An outrunner motor's rotor needs a top that joins its shaft, its steel ring and the propeller. Heights are in mm above the motor's mounting face.

- Shaft: a seat of 5.53 from 14.4 to 18.4, over a collar 8 across.
- Steel ring: bore 30.8, outside 33.5, top edge at 15, bonded on.
- Fourteen magnets are bonded in the ring, each 21 degrees wide, from 6.4 to 13.9. They must be evenly spaced.
- The stator inside is 28 across. Its winding reaches up to 15.3, within a radius of 13, and needs cooling air.
- The propeller's hub, 13 across, sits at 19 under a nut. A gate mark may stand out within 8 of its middle, measured across.
- Torque is 0.32 N m at up to 28,900 rpm.
- Yearly need is 20,000.

Spigot and shaft bore must share one axis, so they are turned in one chucking from 6061-T6. The 5.5 mm bore presses on the shaft, and the underside rests on its collar.

A spigot 30.76 mm across carries the ring over 4 mm. Its lower part is milled into fourteen teeth, and the 21.4 degree gaps between them space the magnets without a jig.

For air, the top is opened until four spokes 1.8 mm wide remain. A channel in the underside lets them pass 0.5 mm over the winding. At 0.32 N m each spoke carries 5.6 N at its outer end, 7.7 mm from the hub: about 67 MPa at a 1.2 mm thick root, before the corner radii help.

The propeller's seat has twelve V grooves 0.2 mm deep for grip, and an 8.4 mm recess for the gate mark.

The part in CadQuery (millimetres):

```python
"""Bell cap."""

import math

import cadquery as cq

BELL_D, RING_ID, RING_Z = 33.5, 30.8, (4.5, 15)          # the ring's wall carries the magnets' flux
LEAD_IN, GLUE = 0.3, 0.02
POLES = 14
MAGNET_ANGLE = 21
MAGNET_Z = (6.4, 13.9)
CAP_UNDER, CAP_TOP, CAP_BORE, CAP_HUB_D = 14.4, 19, 5.5, 12.6
COIL_ROOM_R, SPOKE_UNDER = (5, 13.3), 15.8               # a channel in the cap's underside: the spokes pass 0.5 over the coils
CAP_OUTSIDE = [(BELL_D / 2, RING_Z[1]), (BELL_D / 2, 15.4), (16.2, 15.9), (14.8, 16), (13.2, 16.8), (CAP_HUB_D / 2 + 0.3, 17), (CAP_HUB_D / 2, 17.3), (CAP_HUB_D / 2, CAP_TOP)]
RECESS_D, RECESS_H = 8.4, 0.3                            # in the propeller's seat: clears the gate mark of its hub
CAP_RECESS = [(RECESS_D / 2 + LEAD_IN, CAP_TOP), (RECESS_D / 2, CAP_TOP - RECESS_H), (CAP_BORE / 2, CAP_TOP - RECESS_H)]
SERRATIONS, SERRATION_R, SERRATION_H = 12, (3.7, 7.2), 0.2   # V grooves in that seat grip the hub
CROWN_Z, CROWN_R, POCKET_ANGLE = 11, (14.5, RING_ID / 2 - GLUE), MAGNET_ANGLE + 0.4   # the spigot ends in teeth that space and key the magnets
CAP_INSIDE = [(CROWN_R[0] - 0.4, CAP_UNDER), (CROWN_R[0], CAP_UNDER - 0.4), (CROWN_R[0], CROWN_Z)]
CAP_SPIGOT = [(CROWN_R[1] - LEAD_IN, CROWN_Z), (CROWN_R[1], CROWN_Z + LEAD_IN), (CROWN_R[1], RING_Z[1])]
VENTS, VENT_R, SPOKE_W, SPOKE_ANGLE, VENT_CORNER = 4, (CAP_HUB_D / 2 + 0.3, 14.3), 1.8, 45, 1.8


def cap_vents():
    sketch = cq.Sketch().circle(VENT_R[1]).circle(VENT_R[0], mode="s")
    for i in range(VENTS // 2):                          # each bar makes two opposite spokes
        sketch = sketch.rect(BELL_D, SPOKE_W, angle=i * 360 / VENTS, mode="s")
    sketch = sketch.vertices().fillet(VENT_CORNER).reset()
    return cq.Workplane("XY").placeSketch(sketch).extrude(CAP_TOP).rotate((0, 0, 0), (0, 0, 1), SPOKE_ANGLE)


def magnet_pocket(grow=0):
    """The corners of one gap between two teeth of the crown, with its flanks set back by grow."""
    a = math.radians(POCKET_ANGLE / 2)
    half = [(r * math.cos(a) - grow * math.sin(a), r * math.sin(a) + grow * math.cos(a)) for r in (CROWN_R[1] + 3, CROWN_R[0] - 2)]
    return [*half, *[(x, -y) for x, y in reversed(half)]]


def around(tool, count):
    """Copies of a tool, evenly spaced about the Z axis."""
    return cq.Workplane("XY").polarArray(0, 0, 360, count).eachpoint(lambda loc: tool.val().moved(loc))


bore = CAP_BORE / 2
pocket = (
    cq.Workplane("XY", origin=(0, 0, CROWN_Z))
    .polyline(magnet_pocket(LEAD_IN)).close()
    .workplane(offset=LEAD_IN)
    .polyline(magnet_pocket()).close()
    .workplane(offset=MAGNET_Z[1] - CROWN_Z - LEAD_IN)
    .polyline(magnet_pocket()).close()
    .loft(ruled=True)
)
serration = (
    cq.Workplane("YZ", origin=(SERRATION_R[0], 0, 0))
    .polyline([(0, CAP_TOP - SERRATION_H), (2 * SERRATION_H, CAP_TOP + SERRATION_H), (-2 * SERRATION_H, CAP_TOP + SERRATION_H)])
    .close()
    .extrude(SERRATION_R[1] - SERRATION_R[0])
)
coil_room = (
    cq.Workplane("XY", origin=(0, 0, CAP_UNDER))
    .circle(COIL_ROOM_R[1])
    .circle(COIL_ROOM_R[0])
    .extrude(SPOKE_UNDER - CAP_UNDER)
)
cap = (
    cq.Workplane("XZ")
    .polyline([*CAP_OUTSIDE, *CAP_RECESS, (bore, CAP_UNDER + LEAD_IN), (bore + LEAD_IN, CAP_UNDER), *CAP_INSIDE, *CAP_SPIGOT])
    .close()
    .revolve(360, (0, 0, 0), (0, 1, 0))
    .cut(coil_room)
    .cut(around(pocket, POLES))
    .cut(cap_vents())
    .cut(around(serration, SERRATIONS))
)

result = cap
```
